- Closes the back of a cabinet that holds 230 V and 24 V controls. It must come off only with a tool.
- Posts: two, 40 mm square, outer sides 650 mm apart, with an 8 mm slot up the middle of each rear face that takes M5 nuts at any height.
- Height: from the cabinet floor, the datum, to the edge of another plate at 536 mm.
- Heat inside: about 30 W, with no fan. Fingers must not reach in.
- An earth wire from inside connects near the left post, seen from the front, about 160 mm up.
- No load but its own weight and handling.
- Dry workshop air.
- 20 a year.

A flat sheet is enough, because the posts hold both upright edges. I use 1.52 mm DC01, 650 x 535 mm, which leaves 1 mm to the plate above. Six M5 screws, three to a post, hold it, so it cannot be opened by hand.

The heat leaves by natural draught. Two rows of 15 upright slots, one 80 mm and one 415 mm above the floor, let cool air in low and warm air out high. Each slot is 60 x 4 mm: narrow enough to keep fingers out. At 16 mm pitch, 12 mm of metal remains between slots and the sheet stays stiff.

A 4 mm hole takes a pressed earth stud on the inside. All openings are cut by laser in one setting, and no bends are needed. The corners are rounded 2 mm for handling, and the panel is powder-coated. The stud is pressed in first, and its thread and a 12 mm circle round it on the inside are masked, so that the earth lug sits on bare metal.

The part in CadQuery (millimetres):

```python
"""Rear panel, drawn flat: y is up from the cabinet floor, z = 0 is the outer face and +z points into the cabinet.

FRAME_LO, REAR_Z, REAR_SCREWS and the stud's height count from the ground, 102 below the cabinet floor.
"""

import cadquery as cq

SIDES = (-1, 1)
CLEAR = {3: 3.4, 4: 4.5, 5: 5.5, 6: 6.6, 8: 9}
SHEET = 1.52
WIDTH, PROFILE = 650, 40
FRAME_LO = 102
POST_X = (WIDTH - PROFILE) / 2
REAR_Z = (FRAME_LO, 637)
REAR_SCREWS, REAR_STUD = (130, 370, 610), (-250, 260)

lo, hi = REAR_Z
panel = (
    cq.Workplane("XY")
    .box(WIDTH, hi - lo, SHEET, centered=(True, False, False))
    .edges("|Z")
    .fillet(2)
    .faces(">Z")
    .workplane(origin=(0, 0, 0))
    .pushPoints([(s * POST_X, z - lo) for s in SIDES for z in REAR_SCREWS])
    .hole(CLEAR[5])
    .pushPoints([(REAR_STUD[0], REAR_STUD[1] - lo)])
    .hole(4)
    .pushPoints([(16 * i, y) for y in (80, hi - lo - 120) for i in range(-7, 8)])
    .slot2D(60, 4, 90)
    .cutThruAll()
)

result = panel
```
